An SF6 breaker blows out its arc through a nozzle that rides on the moving cylinder and is plugged by a fixed 18 mm pin until the contacts are well apart. Taking the cylinder's partition as zero, gas rises from twelve 8 mm ports on a 43 mm circle; the nozzle is centred in a 64 mm recess and held down at 6 mm by a ring of 54.4 mm bore; a 34 mm hood over the arcing fingers ends at 74 mm; the pin's tip is at 34 mm when closed and shall leave the throat after 53 mm of the 96 mm stroke. Closing takes the nozzle up inside a fixed contact of 60 mm bore, whose end wall comes down to 143 mm at the furthest overrun; pressure at a fault is estimated at 5 bar, and 900 nozzles are needed a year.

PTFE stands the arc and insulates across the open gap. I turn the nozzle from sintered rod, the chamber from the foot and the throat from the mouth.

The throat is 19 mm, so the pin plugs it with 0.5 mm all round while pressure builds. It ends at 87 mm, because the pin's tip gets there after 34 + 53 mm. Beyond it the bore widens by about 13° a side to 40 mm, so the gas can expand away.

The chamber starts 52 mm wide, to clear the ports' outer edge at 51 mm, and narrows to 42 mm, which leaves 4 mm round the hood. Outside, 54 mm gives 3 mm of clearance in the fixed contact. The length of 134 mm stays 9 mm short of its end wall.

The gas lifts the nozzle with about 0.5 x 1,840 = 920 N. Its 6 mm foot flange bears that in shear with 920 / (π x 54 x 6) = 0.9 MPa.

The part in build123d (millimetres):

```python
"""Nozzle."""

from math import dist
from build123d import *

EDGE = 0.5  # chamfer on machined edges
HOOD_Z = 18
HOOD_H = 56
ARC_PIN_D = 18
NOZZLE_D, NOZZLE_H, NOZZLE_FOOT = 54, 134, (64, 6)
THROAT_D, THROAT = ARC_PIN_D + 1, (HOOD_Z + HOOD_H + 5, HOOD_Z + HOOD_H + 13)


def outline(*points, plane=Plane.XY):
    """A closed outline through (u, v) or (u, v, corner radius); a negative radius is a chamfer."""
    with BuildSketch(plane) as sketch:
        Polygon(*[p[:2] for p in points], align=None)
        for radius in sorted({p[2] for p in points if any(p[2:])}):
            spots = [p[:2] for p in points if p[2:] == (radius,)]
            (fillet if radius > 0 else chamfer)([v for v in sketch.vertices() if any(dist((v.X, v.Y), s) < 1e-4 for s in spots)], abs(radius))
    return sketch.sketch


def turn(*points, mode=Mode.ADD):
    """Revolves a half section of (radius, z) or (radius, z, corner radius) about z."""
    revolve(outline(*points, plane=Plane.XZ), Axis.Z, mode=mode)


r, foot, thick = NOZZLE_D / 2, NOZZLE_FOOT[0] / 2 - 0.1, NOZZLE_FOOT[1]
with BuildPart() as nozzle:
    turn((26, 0), (foot, 0, -EDGE), (foot, thick), (r, thick), (r, NOZZLE_H, 3), (20, NOZZLE_H), (THROAT_D / 2, THROAT[1], 6), (THROAT_D / 2, THROAT[0], 2),
         (21, THROAT[0] - 2, 6), (21, 12))

result = nozzle.part
```
